The last housing of a robot wrist; it nods in a fork and carries the tool's motor and reducer.

- Origin: where bend axis (y) and tool axis (x, outward) cross. Fork cheeks at y = 92 and −112.
- Bend reducer: face y = 88, spigot 50 × 4, eight M10 screws and an 8 mm dowel on a 100 circle; 1,950 N m peak.
- Opposite: bearing 78 outside, y = −109 to −99. A cable passes through it to a bracket seated at y = −97, with two M4 screws at x = 11, z = ±5.5.
- Tool reducer: seat x = 132, body 146 across reaching back 20, twelve M6 on a 163 circle.
- Motor: 132 square, behind x = 80; pilot 100 × 5, four M8 on a 154 circle.
- End buffers meet it at x = 115, y = 80, z = ±66.
- Load: 125 kg at x = 450.
- The reducer runs in oil, filled and drained from outside.
- 100 a year.

Four machined faces on two crossing axes, an oil room and lugs on both sides suit one cored sand casting. Ductile iron takes the buffer blows and holds threads.

The body is a short barrel of 90 mm radius ahead of the motor. Bored 146 mm for the reducer, it keeps a 17 mm rim, with 5.5 mm of iron on each side of the M6 threads. Two lugs reach back past the motor to the bend axis.

The drive lug is 19 mm thick, from y = 69 to 88. That clears the motor by nearly 3 mm and the cheek by 4 mm, and the M10 threads run right through it. At peak each screw sees 1,950 / 0.05 / 8 = 4.9 kN sideways, before the dowel helps.

The other lug is 14 mm thick and holds the 10 mm bearing. A slot lets the cable through, and a rib behind gives the M4 threads 10 mm.

Square ears meet the buffers. Threaded ports at top and bottom fill and drain the barrel.

The model, in build123d:

```python
"""Tilt housing."""

import math
from collections import namedtuple
from functools import cache
from types import SimpleNamespace as Sizes
from build123d import *

X, Y, Z = Vector(1, 0, 0), Vector(0, 1, 0), Vector(0, 0, 1)
FLANGE_X = 200
PITCH = {3: 0.5, 4: 0.7, 5: 0.8, 6: 1, 8: 1.25, 10: 1.5, 12: 1.75, 16: 2, 20: 2.5, 24: 3}
LEAD_IN = 0.8
PILOT_DEPTH = 4
DRILL_POINT = 140
SEAT_PRESS = 0.02
SMALL_PLUG = (10, 1)


def polar(r, angle, about=(0, 0)):
    return about[0] + r * math.cos(math.radians(angle)), about[1] + r * math.sin(math.radians(angle))


def circle(pcd, count, start=0, about=(0, 0)):
    return [polar(pcd / 2, start + 360 * k / count, about) for k in range(count)]


def box(a0, a1, b0, b1, r=0):
    return [(a0, b0, r), (a1, b0, r), (a1, b1, r), (a0, b1, r)]


def square(side, r=0, about=(0, 0)):
    return box(about[0] - side / 2, about[0] + side / 2, about[1] - side / 2, about[1] + side / 2, r)


def spot(axis, level, p=(0, 0)):
    """The point at a level along an axis; across x it is given as (y, z), across y as (x, z), across z as (x, y)."""
    return Vector(*{"x": (level, p[0], p[1]), "y": (p[0], level, p[1]), "z": (p[0], p[1], level)}[axis])


def spots(axis, level, points=((0, 0),)):
    return [spot(axis, level, p) for p in points]


def facing(at, out, toward=None):
    """A place whose z points out."""
    out = Vector(out)
    toward = Vector(toward) if toward is not None else Y if abs(out.X) > 0.9 else X
    return Plane(Vector(at), x_dir=toward - out * toward.dot(out), z_dir=out).location


def corners(points, closed=True):
    """Each corner (a, b, radius) of an outline as one point, or as the start, middle and end of its arc."""
    out = []
    for k, p in enumerate(points):
        c = Vector(*p[:2])
        if len(p) < 3 or not p[2] or not closed and k in (0, len(points) - 1):
            out.append((c,))
            continue
        u, v = ((Vector(*points[i % len(points)][:2]) - c).normalized() for i in (k - 1, k + 1))
        half = math.radians(u.get_angle(v)) / 2
        out.append((c + u * (p[2] / math.tan(half)), c + (u + v).normalized() * (p[2] / math.sin(half) - p[2]), c + v * (p[2] / math.tan(half))))
    return out


def outline(axis, level, points):
    """A face across an axis, from corners with their radii."""
    arcs, edges = [[spot(axis, level, (q.X, q.Y)) for q in c] for c in corners(points)], []
    for arc, following in zip(arcs, arcs[1:] + arcs[:1]):
        if len(arc) == 3:
            edges.append(Edge.make_three_point_arc(*arc))
        if (arc[-1] - following[0]).length > 1e-5:
            edges.append(Edge.make_line(arc[-1], following[0]))
    return Face(Wire(edges))


def slab(axis, points, low, high, edge=0):
    """An outline extruded along an axis, with both rims rounded."""
    with BuildPart() as part:
        extrude(outline(axis, low, points), high - low, dir=spot(axis, 1))
        if edge:
            rims = part.edges().group_by(Axis((0, 0, 0), spot(axis, 1)))
            fillet(rims[0] + rims[-1], edge)
    return part.part


def spun(axis, profile, about=(0, 0)):
    """A profile of (radius, level, corner radius) revolved about an axis."""
    with BuildPart() as part:
        revolve(facing(spot(axis, 0, about), spot(axis, 1)) * outline("y", 0, profile), Axis(spot(axis, 0, about), spot(axis, 1)))
    return part.part


def bar(axis, d, low, high, about=(0, 0)):
    return Solid.make_cylinder(d / 2, high - low, Plane(facing(spot(axis, low, about), spot(axis, 1))))


Gear = namedtuple("Gear", "module teeth low high")
BACKLASH, SWELLING = 0.03, 0.001


def tip_diameter(gear):
    return gear.module * (gear.teeth + 2)


def thinning(gear):
    """What comes off each tooth: its half of the backlash, and what the quench will add."""
    return round(gear.module * (BACKLASH + SWELLING * gear.teeth * math.tan(math.radians(20))), 2)


def toothed(gear, backlash, grow=0):
    """An involute spur gear's outline, 20 degrees, extruded over its width; one tooth points along x."""
    pitch = gear.module * gear.teeth / 2
    base, root, tip = pitch * math.cos(math.radians(20)), pitch - 1.25 * gear.module + grow, pitch + gear.module + grow
    involute = lambda r: math.tan(a := math.acos(min(base / r, 1))) - a
    half = lambda r: math.degrees((math.pi * gear.module / 2 - backlash) / (2 * pitch) + involute(pitch) - involute(r))
    start = max(base, root)
    knots, edges = (start, pitch, tip) if base > root else (start, tip), []
    for k in range(gear.teeth):
        point = lambda r, side, n=0: Vector(*polar(r, 360 * (k + n) / gear.teeth + side * half(r)), gear.low)
        for side in (-1, 1):
            edges += [Edge.make_three_point_arc(*(point(r, side) for r in (a, (a + b) / 2, b))) for a, b in zip(knots, knots[1:])]
            if start > root:
                edges.append(Edge.make_line(point(root, side), point(start, side)))
        edges += [Edge.make_line(point(tip, -1), point(tip, 1)), Edge.make_line(point(root, 1), point(root, -1, 1))]
    return Solid.extrude(Face(Wire.combine(edges)[0]), Z * (gear.high - gear.low))


def tooth_gaps(gear):
    return bar("z", tip_diameter(gear) + 2, gear.low, gear.high).cut(toothed(gear, thinning(gear)))


Cut = namedtuple("Cut", "kind at out d depth note pitch through lead shape jig", defaults=(0, False, 0, None, False))


def faced(at, out, note, reach=2000):
    """The flat of the raw body that lies in this plane, within reach of these points."""
    return Cut("face", at, out, 2 * reach, 0, note)


def seat(at, out, d, depth, note, through=False, lead=LEAD_IN):
    return Cut("seat", at, out, d, depth, note, through=through, lead=lead)


def recess(at, out, d, depth, note, through=False):
    return Cut("recess", at, out, d, depth, note, through=through)


def drilled(at, out, d, depth, note, through=True):
    return Cut("drill", at, out, d, depth, note, through=through)


def reamed(at, out, d, depth, note, through=True):
    return Cut("ream", at, out, d, depth, note, through=through)


def tapped(at, out, size, depth, note, through=False):
    d, pitch = size if isinstance(size, tuple) else (size, PITCH[size])
    return Cut("tap", at, out, d, depth, note, pitch, through)


def pocket(axis, level, out, points, depth, cutter, note, through=False):
    return Cut("pocket", spots(axis, level), out, cutter, depth, note, through=through, shape=(axis, level, points))


def in_jig(*cuts):
    return [cut._replace(jig=True) for cut in cuts]


def sync_mark(at, out):
    """One of the two marks that stand in line when an axis is at zero; they pick the motor's turn, and the resolver gives the rest."""
    return drilled([Vector(at)], out, 4, 3, "sync mark", through=False)._replace(jig=True)


def tap_drill(cut):
    """Diameter and full depth of the hole under a thread."""
    return round((cut.d - cut.pitch) * 20 + 0.01) / 20, cut.depth + (0 if cut.through else 3 * cut.pitch)


def cutters(cuts):
    """The room that each machined feature takes."""
    rooms = []
    for cut in cuts:
        r, deep, point = cut.d / 2, -cut.depth, 1 / math.tan(math.radians(DRILL_POINT / 2))
        if cut.kind == "face":
            continue
        if cut.kind == "pocket":
            rooms.append(Solid.extrude(outline(*cut.shape), cut.out * deep))
            continue
        if cut.kind == "spigot":
            profile = [(r - cut.lead, 0), (cut.shape / 2, 0), (cut.shape / 2, deep), (r, deep), (r, -cut.lead)]
        elif cut.kind == "tap" and not cut.through:
            core, full = tap_drill(cut)
            profile = [(0, 0), (r, 0), (r, deep), (core / 2, deep), (core / 2, -full), (0, -full - core / 2 * point)]
        else:
            mouth = [(r + cut.lead, 0), (r, -cut.lead)] if cut.lead else [(r, 0)]
            profile = [(0, 0), *mouth, (r, deep), (0, deep - r * point * (cut.kind in ("drill", "ream") and not cut.through))]
        room = spun("z", profile).solid()
        rooms += [room.moved(facing(at, cut.out)) for at in cut.at]
    return rooms


LARGE = Sizes(name="Large", side=174, corner=88, pcd=204, bolt=12, flange=16, pilot=130, body=174, shield=14, length=282, tie=6, tie_at=(77, 34), tie_length=120, room=156,
              stator=(156, 112, 40, 152), winding=12, core=50, front=(40, 80, 18), rear=(30, 62, 16), seal=(40, 62, 7), pinion=Gear(2, 17, -60, -30),
              preload=Sizes(size=(61.5, 40.5, 0.7), fitted=1.1), brake=Sizes(d=128, length=55, pcd=112, bolt=6, bolt_length=65, bore=25, key=(8, 7, 4), torque=40, grams=3400, amps=1), resolver=(252, 268), socket=(260, 20), lead_hole=(67, 12), way=60, torque=32, amps=20, rpm=4000, mm2=4)
SMALL = Sizes(name="Small", side=132, corner=68, pcd=154, bolt=8, flange=12, pilot=100, body=136, shield=11, length=217, tie=4, tie_at=(57.5, 26), tie_length=90, room=114,
              stator=(115, 70, 34, 116), winding=10, core=38, front=(30, 55, 13), rear=(20, 42, 12), seal=(30, 47, 7), pinion=Gear(1.5, 17, -42, -18),
              preload=Sizes(size=(41.5, 25.5, 0.5), fitted=0.8), brake=Sizes(d=90, length=42, pcd=78, bolt=5, bolt_length=50, bore=19, key=(6, 6, 3.5), torque=16, grams=1300, amps=0.55), resolver=(192, 208), socket=(199, 16), lead_hole=(50.5, 10), way=50, torque=14, amps=7.5, rpm=3300, mm2=0.75)
MOTOR_PILOT = 5
O_RING = 2


def motor_bolts(m, about=(0, 0), turn=0):
    return circle(m.pcd, 4, 45 + turn, about)


def motor_pad(m, axis, level, out, about, turn=0):
    """The face, pilot and threads that take a motor; its O-ring lies in the pilot's chamfer."""
    middle = spots(axis, level, [about])
    return [faced(middle, out, "motor pad", m.side / 2 + 1),
            seat(middle, out, m.pilot, MOTOR_PILOT + 0.5, "motor pilot", lead=1.45 * O_RING),
            tapped(spots(axis, level, motor_bolts(m, about, turn)), out, m.bolt, 2.3 * m.bolt, "motor screws")]


def pinion_way(m, axis, level, out, about, wall):
    """The cored hole through a motor's pad."""
    ledge = 14 if m is LARGE else 10
    return spun("z", [(0, 1), (m.way / 2 + 10, 1), (m.way / 2 + 10, -ledge), (m.way / 2, -ledge), (m.way / 2, -wall - 1), (0, -wall - 1)]).moved(facing(spot(axis, level, about), out))


REDUCERS = {
    1: Sizes(body=390, flange=(450, 70, 85), length=125, bolts=(416, 18, 12), head=43, out=330, out_bolts=(270, 12, 16), bore=132, reach=133, ring=380, ratio=23, torque=4900, kg=(42, 62, 4)),
    2: Sizes(body=380, flange=(470, 45, 75), length=130, bolts=(430, 24, 12), head=58, out=330, out_bolts=(270, 18, 16), bore=56, reach=216, ring=370, ratio=255, torque=7000, kg=(40, 68, 3)),
    3: Sizes(body=290, flange=(350, 40, 65), length=120, bolts=(322, 16, 12), head=40, out=250, out_bolts=(200, 12, 16), bore=56, reach=139, ring=280, ratio=201, torque=5400, kg=(20, 36, 2.5)),
    5: Sizes(body=160, flange=(192, 22, 36), length=48, bolts=(177, 12, 8), head=22, out=132, out_bolts=(100, 8, 10), bore=56, reach=50, ring=154, ratio=21, torque=780, kg=(3, 3.6, 0.7)),
    6: Sizes(body=146, flange=(178, 26, 40), length=60, bolts=(163, 12, 6), head=26, out=120, out_bolts=(76, 8, 10), bore=42, reach=73, ring=140, ratio=81, torque=600, kg=(3, 4, 0.5))}
R1, R2, R3, R5, R6 = REDUCERS.values()
TILT_PILOT = 50
DOWEL = (8, 20)


def bolt_circle(bolts, about=(0, 0)):
    return circle(bolts[0], bolts[1], 180 / bolts[1], about)


def dowel_place(r, about=(0, 0)):
    return [polar(r.out_bolts[0] / 2, 0, about)]


def case_pad(r, axis, level, out, about):
    """The pilot bore and threads that take a reducer's case; the chamfer leads its O-ring in."""
    return [seat(spots(axis, level, [about]), out, r.body, r.length - r.flange[2] + 2, "reducer pilot", lead=O_RING),
            tapped(spots(axis, level, bolt_circle(r.bolts, about)), out, r.bolts[2], 2 * r.bolts[2] + 2, "reducer screws")]


TILT_SEAT = 88
TILT_LUG = (-109, -95)
PIVOT_BEARING = (60, 78, 10)
TILT_EAR, TILT_MARK = Sizes(x=115, half=66, y=80), 10  # the ears strike the buffers
DISC, MOTOR_6_X = 28, 80
TILT_NOSE = FLANGE_X - DISC - R6.flange[2]
TILT_R, OIL_6 = 90, 103  # filling and drain plugs
CARRIER_FOOT = TILT_LUG[0] + PIVOT_BEARING[2] + 2
CARRIER_SCREWS = [(11, -5.5), (11, 5.5)]
TILT_CUTS = [faced(spots("x", TILT_NOSE), X, "seat of reducer 6"), *case_pad(R6, "x", TILT_NOSE, X, (0, 0)), *motor_pad(SMALL, "x", MOTOR_6_X, -X, (0, 0)),
             faced(spots("y", TILT_SEAT), Y, "drive lug", 70), seat(spots("y", TILT_SEAT), Y, TILT_PILOT, PILOT_DEPTH + 1, "output pilot"), tapped(spots("y", TILT_SEAT, bolt_circle(R5.out_bolts)), Y, 10, 19, "output screws", through=True), reamed(spots("y", TILT_SEAT, dowel_place(R5)), Y, DOWEL[0], 14, "dowel", through=False),
             faced(spots("y", TILT_LUG[0]), -Y, "pivot lug", 70), seat(spots("y", TILT_LUG[0]), -Y, PIVOT_BEARING[1] - SEAT_PRESS, PIVOT_BEARING[2], "pivot bearing seat"),
             recess(spots("y", TILT_LUG[0] + PIVOT_BEARING[2]), -Y, 72, 2, "seat of the cable carrier"), pocket("y", CARRIER_FOOT, -Y, box(-33, 3, -25, 25, 17), 3, 12, "cable way", through=True),
             tapped(spots("y", CARRIER_FOOT, CARRIER_SCREWS), -Y, 4, 10, "carrier screws", through=True),
             *in_jig(*[tapped([X * OIL_6 + side * TILT_R], side, SMALL_PLUG, 31, "oil plug", through=True) for side in (Z, -Z)]), sync_mark((TILT_MARK, TILT_SEAT - 8, 68), Z), sync_mark((TILT_NOSE - 7, 0, TILT_R), Z)]


@cache
def raw_tilt_housing():
    with BuildPart() as tilt:
        add(spun("x", [(0, MOTOR_6_X + 3), (87, MOTOR_6_X + 3, 4), (TILT_R, 110, 40), (TILT_R, TILT_NOSE), (0, TILT_NOSE)]))
        add(slab("y", box(TILT_EAR.x - 13, TILT_EAR.x + 13, -TILT_EAR.half, TILT_EAR.half, 3), 56, TILT_SEAT - 2))
        add(slab("x", square(SMALL.side - 4, 16), MOTOR_6_X, MOTOR_6_X + 6))
        add(slab("y", [(-68, -68, 68), (40, -68, 60), (104, -46, 6), (104, 46, 6), (40, 68, 60), (-68, 68, 68)], TILT_SEAT - 19, TILT_SEAT))
        add(slab("y", [(-54, -54, 54), (90, -54), (90, 54), (-54, 54, 54)], *TILT_LUG))
        add(slab("y", box(4, 90, -14, 14, 4), TILT_LUG[1] - 1, CARRIER_FOOT + 10))  # rib under the cable carrier
        add(slab("z", [(84, TILT_LUG[0]), (100, TILT_LUG[0], 16), (124, -84, 10), (124, -60), (84, -60)], -54, 54))
        add(spun("x", [(0, MOTOR_6_X + 16), (60, MOTOR_6_X + 16, 4), (64, TILT_NOSE), (0, TILT_NOSE)]), mode=Mode.SUBTRACT)
        add(pinion_way(SMALL, "x", MOTOR_6_X, -X, (0, 0), 16), mode=Mode.SUBTRACT)
    return tilt.part


raw = raw_tilt_housing()
cuts = TILT_CUTS
gear = None

with BuildPart() as part:
    add(raw)
    if gear:
        add(tooth_gaps(gear), mode=Mode.SUBTRACT)
    if cuts:
        add(cutters(cuts), mode=Mode.SUBTRACT)

result = part.part
```
